A wire spool turns on the side of a welding robot, and this part is the rim of its guard: it keeps hands and spatter off the wire, while the welder can still see how much is left. Distances run outward along the spool's axis from the rear face of the guard's flat back, a clear polycarbonate sheet 2 mm thick. The back's round edge has a radius of 171 mm and runs from 54° to 322°, anticlockwise from the robot's rear as seen from the spool's side. Spools are up to 305 mm across, start at 7 mm and slide off outward; their front flange, from 100 mm on, must stay free to grip. The wire leaves at 32°, through a fitting 172 mm from the axis. Expect knocks and hot spatter. Make 300 a year.

The welder has to see through it and it gets knocked, so I choose clear polycarbonate; acrylic would crack. It also matches the back, so the two can be cemented together.

The band is a 2 mm strip with an inner radius of 171 mm, which wraps the back's edge. That leaves 18.5 mm round the largest spool. It covers the same 268° as the back, and the wire's fitting at 32° stands in the open part. At 92 mm wide it covers most of the wire and stops 8 mm short of the front flange.

A router cuts the strip flat, about 805 × 92 mm; a laser would char polycarbonate's edges. Polycarbonate bent cold wants a radius of some 150 thicknesses, here 300 mm, or it stays stressed and may craze. This radius is tighter, so the strip is heated and bent over a drum. No mould is needed, since it curves one way only.

The model, in CadQuery:

```python
"""Guard band. Its arc is drawn from 0 degrees, on +X; in place it is turned by 54 degrees about Z."""

import cadquery as cq

GUARD_R = 173
GUARD_T = 2
GUARD_W = 92
GUARD_ARC = (54, 322)

band = (
    cq.Workplane("XZ")
    .moveTo(GUARD_R - GUARD_T, 0)
    .rect(GUARD_T, GUARD_W, centered=False)
    .revolve(GUARD_ARC[1] - GUARD_ARC[0], (0, 0, 0), (0, 1, 0))
)

result = band
```
